This part houses the battery under a toy quadcopter's frame. Datum: the belly's outer face under the rotor cross, z up, nose toward -y.

The 10 g pack, 20×39×8 mm, is centred at (3, 5) on a 1 mm door, with 2 mm foam cushions at both ends, squeezed to 1.5 mm. Its mated plug, 4.2×14×6 mm, lies beside it at x -11.

Frame lugs take 1.7×10 mm screws at (4.2, -36.8) and (-4.2, 36.8), z 6, and at (31.3, -4.2) and (-31.3, 4.2), z 3.5. Mirrored across each arm are 1.8 mm locating holes. The frame's tray starts at z 10. Its arms, 6 mm wide, start at x ±13.6 and y ±26.2, with their undersides at z 6 there. The foam pocket around is 33.7×60.7 mm, slots to the lugs 7 mm.

The door hooks in at the rear, x -11 and 10.8; its M2×8 screw enters at (-6.5, -25.2), and a 4×0.5 mm washer on the door's inner face keeps it captive. A 3.6 mm power rod, 0.6 mm proud, passes at (7, -21.3); a flat hand must not press it. 200,000 yearly.

Walls, columns and guides all stand square to the floor, so one ABS injection moulding forms them without slides.

The floor is 1 mm thick and 32.8 x 59.8 mm, inside the foam pocket. Tongues run out from it to the four pairs of lugs. There, columns carry the screws, which bite 4 mm at nose and tail and 6.5 mm at the wings, and 1.4 mm dowels locate the part with 0.2 mm play.

The pack's bay has walls 8 mm above the belly, notched down to 5.3 mm under the wing and tail arms, with 0.4 mm at the pack's sides. A divider keeps the plug in its own channel, and a notch under the front stop lets the leads through.

The door's screw runs into a brass insert at the top of its boss, so the thread outlasts many battery changes. The power rod slides in a tube, and a collar 1.1 mm high stands round most of its end, 0.5 mm beyond the rod.

The model, in CadQuery:

```python
"""Battery holder. A walled bay for the pack, a channel for its plug, and the power button's guide.

Heights count from the underside of the aircraft's feet: the belly's outer face, z 0 in the brief, is at z 13.5 here.
"""

import math
import cadquery as cq

DRAFT = 0.6                      # degrees, on injection mouldings
WALL = 1.0                       # aircraft mouldings
PLAY = 0.2                       # between mouldings that slide into each other
LONG_ARM, WING_ARM = 62.5, 56    # centre to nose and tail rotor, to wing rotor
LONG_HUB, WING_HUB = 41, 34      # top of the propeller hubs
LONG_HOLE, WING_HOLE = 58, 56    # rotor holes, at the height of the hubs
ROTORS = [("nose", -90, LONG_ARM, LONG_HUB, LONG_HOLE, 56, -1), ("left", 0, WING_ARM, WING_HUB, WING_HOLE, 106, 1),
          ("tail", 90, LONG_ARM, LONG_HUB, LONG_HOLE, 122, -1), ("right", 180, WING_ARM, WING_HUB, WING_HOLE, 68, 1)]
POD_W, POD_L, POD_R = 33, 60, 4
TRAY_TOP = 26
ARM_H = 6.5
WING_ARM_STEPS = [(17, 0), (23, 2.5), (39, 2.5), (43, 6.5)]  # distance from the centre, drop of the arm's top
LONG_ROOT, WING_ROOT = (26.2, 30.2), (13.6, 19.5)            # from where to where an arm laps the tray's ribs
ROOT_W = 6
LUG_Y = 4.2
LUG_D = 3.6
LUG_INSET = 3.3
DOWEL_D = 1.4
BATTERY_W = 20
BATTERY_L = 39
BATTERY_X, BATTERY_Y, BATTERY_PLAY = 3, 5, 0.4
CUSHION_GAP = 1.5
BELLY_Z, BAY_W, BAY_H, BAY_WALL = 13.5, 26.8, 8, 1.1
BAY_FRONT, BAY_REAR = (BATTERY_Y + s * (BATTERY_L / 2 + CUSHION_GAP) for s in (-1, 1))
DIVIDER_X = BATTERY_X - BATTERY_W / 2 - BATTERY_PLAY         # beyond it, a channel for the plug and the board's lead
LEAD_X, LEAD_NOTCH, LOOP_FRONT = -2.5, 2.8, -21.4            # the pack's leads leave it here, and turn back into the channel
DOOR_LEDGE, DOOR_REAR, DOOR_SCREW, DOOR_BOSS = 0.8, BAY_REAR + PLAY, (-6.5, -25.2), 6
DOOR_TONGUES = (-11, 10.8)
TONGUE_W = 4
KEY_AT = (7, -21.3)
KEY_D = 3.6
KEY_GUARD_D, KEY_GUARD_H = 9, 1.1                            # a collar keeps a flat hand off the key
ST17 = (1.7, 3.2, 1.4, 1.35, 2)
CAPTIVE = (2, 3.8, 1.4, 2.2, 2.4)
CAPTIVE_L = 8
RETAINER_D = 4
RETAINER_T = 0.5
INSERT_D, INSERT_L = 3, 3


def slope(degrees):
    return math.tan(math.radians(degrees))


def cone(x, y, z0, z1, d, draft=DRAFT):
    """A round boss or core pin, d across at z0, that narrows toward z1."""
    height = abs(z1 - z0)
    start, direction = cq.Vector(x, y, z0), cq.Vector(0, 0, 1 if z1 > z0 else -1)
    if not draft:
        return cq.Solid.makeCylinder(d / 2, height, start, direction)
    return cq.Solid.makeCone(d / 2, d / 2 - height * slope(draft), height, start, direction)


def block(x, y, z0, z1, w, l, r=0, draft=DRAFT):
    """A rib, pad or pocket, w by l at z0 with corner radius r, that narrows toward z1."""
    less = abs(z1 - z0) * slope(draft)
    wide = cq.Sketch().rect(w, l)
    narrow = cq.Sketch().rect(w - 2 * less, l - 2 * less)
    if r:
        wide = wide.vertices().fillet(r)
        narrow = narrow.vertices().fillet(r - less)
    return (
        cq.Workplane("XY", origin=(x, y, z0))
        .placeSketch(wide, narrow.moved(cq.Location(cq.Vector(0, 0, z1 - z0))))
        .loft(ruled=True)
    )


def turned(profile, x=0, y=0, z=0):
    """A solid of revolution about the upright through x, y, from (radius, height over z)."""
    return (
        cq.Workplane("XZ")
        .polyline([(0, profile[0][1]), *profile, (0, profile[-1][1])])
        .close()
        .revolve(360, (0, 0, 0), (0, 1, 0))
        .translate((x, y, z))
    )


def arm_root(length):
    return LONG_ROOT if length == LONG_ARM else WING_ROOT


def arm_line(length):
    """The top of an arm, from its root to the motor: (distance from the centre, height)."""
    steps = [*WING_ARM_STEPS, (length, WING_ARM_STEPS[-1][1])] if length == WING_ARM else [(length, 0)]
    return [(r, TRAY_TOP - drop) for r, drop in [(arm_root(length)[0], 0), *steps]]


def height_on(line, r):
    return next(z0 + (z1 - z0) * (r - r0) / (r1 - r0) for (r0, z0), (r1, z1) in zip(line, line[1:]) if r <= r1)


def arm_top(length, r):
    return height_on(arm_line(length), r)


def lug_radius(length, hole):
    return length - hole / 2 + LUG_INSET


def lug_side(length):
    return 1 if length == LONG_ARM else -1


def bay_outline(z, grow, rear, r):
    """The bay with the corner for the pack's leads, at height z, grown by so much at its front and sides."""
    half, step = BAY_W / 2 + grow, LEAD_X + LEAD_NOTCH / 2 + grow
    return (
        cq.Workplane("XY", origin=(0, 0, z))
        .moveTo(-half + r, LOOP_FRONT - grow)
        .lineTo(step - r, LOOP_FRONT - grow)
        .tangentArcPoint((r, r))
        .lineTo(step, BAY_FRONT - grow)
        .lineTo(half - r, BAY_FRONT - grow)
        .tangentArcPoint((r, r))
        .lineTo(half, rear - r)
        .tangentArcPoint((-r, r))
        .lineTo(-half + r, rear)
        .tangentArcPoint((-r, -r))
        .lineTo(-half, LOOP_FRONT - grow + r)
        .tangentArcPoint((r, -r))
        .close()
    )


def door_outline(gap):
    """The battery door with its screw ear, and gap all round."""
    ear = DOOR_BOSS - 0.6 + 2 * gap
    return (
        bay_outline(BELLY_Z, DOOR_LEDGE + gap, DOOR_REAR + gap, 1 + gap)
        .extrude(WALL)
        .moveTo(DOOR_SCREW[0], DOOR_SCREW[1] + 2)
        .slot2D(4 + ear, ear, 90)
        .extrude(WALL)
    )


def bay_solid(z0, z1, grow, r):
    """That outline from z0 to z1, narrowing toward z1."""
    less = abs(z1 - z0) * slope(DRAFT)
    wires = [bay_outline(z, more, BAY_REAR + more, corner).val()
             for z, more, corner in ((z0, grow, r), (z1, grow - less, r - less))]
    return cq.Workplane(obj=cq.Solid.makeLoft(wires, True))


def lead_notch():
    """The way for the pack's leads under the bay's front stop."""
    return block(LEAD_X, BAY_FRONT - BAY_WALL / 2, BELLY_Z + WALL, BELLY_Z + BAY_H - 1.8, LEAD_NOTCH, BAY_WALL + 0.6)


def insert_seat(x, y, face, start):
    """For a door screw whose head bears at face: the washer's recess at start, free room for the thread, and the insert's seat, which it is drawn onto."""
    top = face + CAPTIVE_L
    return [cone(x, y, start, start + RETAINER_T, RETAINER_D + 2 * PLAY), cone(x, y, top - INSERT_L, start, CAPTIVE[4] + 0.05),
            cone(x, y, top - INSERT_L, top + 1, INSERT_D, 0)]


def lug_places():
    """For each arm: where its screw and its dowel stand, and the height of the lugs' underside."""
    places = []
    for _, bearing, length, _, hole, *_ in ROTORS:
        lug, side = lug_radius(length, hole), lug_side(length) * LUG_Y
        turn = cq.Location(cq.Vector(0, 0, 0), cq.Vector(0, 0, 1), bearing)
        screw, dowel = [(turn * cq.Location(cq.Vector(lug, y, 0))).toTuple()[0][:2] for y in (side, -side)]
        places.append((screw, dowel, arm_top(length, lug) - ARM_H))
    return places


floor, rim, boss_top = BELLY_Z + WALL, BELLY_Z + BAY_H, BELLY_Z + CAPTIVE_L

part = (
    cq.Workplane("XY", origin=(0, 0, BELLY_Z))
    .rect(POD_W - 0.2, POD_L - 0.2)
    .extrude(WALL)
    .edges("|Z")
    .fillet(POD_R)
)
for _, bearing, length, _, hole, *_ in ROTORS:       # tongues that close the foam's slots
    lug = lug_radius(length, hole)
    tongue = (
        cq.Workplane("XY", origin=(0, 0, BELLY_Z))
        .moveTo(lug / 2, 0)
        .rect(lug, ROOT_W + 0.5)
        .extrude(WALL)
        .moveTo(lug, 0)
        .slot2D(2 * LUG_Y + LUG_D + 0.5, LUG_D + 0.5, 90)
        .extrude(WALL)
    )
    part = part.union(tongue.rotate((0, 0, 0), (0, 0, 1), bearing))

guard = (
    turned([(KEY_GUARD_D / 2 + WALL - 0.1, -KEY_GUARD_H), (KEY_GUARD_D / 2 + WALL, 0)], *KEY_AT, BELLY_Z)
    .cut(cone(*KEY_AT, BELLY_Z - KEY_GUARD_H, BELLY_Z, KEY_GUARD_D + 0.2, 5))
    .cut(
        cq.Workplane("XY", origin=(KEY_AT[0], BAY_FRONT - DOOR_LEDGE - 1, BELLY_Z))
        .box(20, 20, 10, centered=(True, False, True))
    )
)
part = part.union(guard).cut(door_outline(PLAY))

bay = (
    bay_solid(floor, floor + WALL, DOOR_LEDGE + PLAY + WALL, 2)
    .union(block(*DOOR_SCREW, floor, floor + WALL, DOOR_BOSS + 1.6, DOOR_BOSS + 1.6, 3))
    .union(bay_solid(floor + WALL, rim, BAY_WALL + 0.1, 1.5))
    .union(cone(*DOOR_SCREW, floor + WALL, boss_top, DOOR_BOSS + 0.2))
    .union(cone(*KEY_AT, floor, rim, KEY_D + 2.8))
)
for _, bearing, length, _, hole, *_ in ROTORS:       # a rib along each tongue, and a notch where the arm crosses the wall
    lug, root = lug_radius(length, hole), arm_root(length)[0]
    rib = block((root + lug) / 2, 0, floor, arm_top(length, lug) - ARM_H - PLAY, lug - root, WALL + 0.1)
    bay = bay.union(rib.rotate((0, 0, 0), (0, 0, 1), bearing))
    if bearing != -90:
        notch = block(root + 1, 0, rim, TRAY_TOP - ARM_H - 0.7, 4, ROOT_W + 0.8)
        bay = bay.cut(notch.rotate((0, 0, 0), (0, 0, 1), bearing))

room = (
    bay_solid(rim, floor, 0.07, 0.5)
    .cut(block(DIVIDER_X - BAY_WALL / 2, BATTERY_Y, floor, rim, BAY_WALL + 0.05, BAY_REAR - BAY_FRONT + 1))
    .cut(block((DIVIDER_X - BAY_WALL - 0.1) / 2, BAY_FRONT - BAY_WALL / 2, floor, rim, BAY_WALL - DIVIDER_X - 0.05, BAY_WALL + 0.05))
)
bay = bay.cut(room).cut(lead_notch())
for x in DOOR_TONGUES:
    bay = bay.cut(block(x, DOOR_REAR + 1, rim, floor, TONGUE_W + 0.7, 5))
for seat in insert_seat(*DOOR_SCREW, BELLY_Z, floor):
    bay = bay.cut(seat)

part = part.union(bay).cut(
    turned([(KEY_D / 2 + 0.12, BELLY_Z), (KEY_D / 2 + 0.2, rim - 0.6), (KEY_D / 2 + 0.65, rim)], *KEY_AT)
)
for screw, dowel, top in lug_places():
    across = (abs(screw[0] - dowel[0]) + WALL, abs(screw[1] - dowel[1]) + WALL)
    part = (
        part.union(cone(*screw, floor, top, LUG_D + 0.4))
        .union(cone(*dowel, floor, top, LUG_D - 0.8))
        .union(cone(*dowel, top, top + 1.6, DOWEL_D, 0))
        .union(cone(*dowel, top + 1.6, top + 2, DOWEL_D, 35))
        .union(block((screw[0] + dowel[0]) / 2, (screw[1] + dowel[1]) / 2, floor, top - PLAY, across[0] + 0.25, across[1] + 0.25))
        .cut(cone(*screw, BELLY_Z, top, ST17[4] + 0.1))
    )

result = part
```
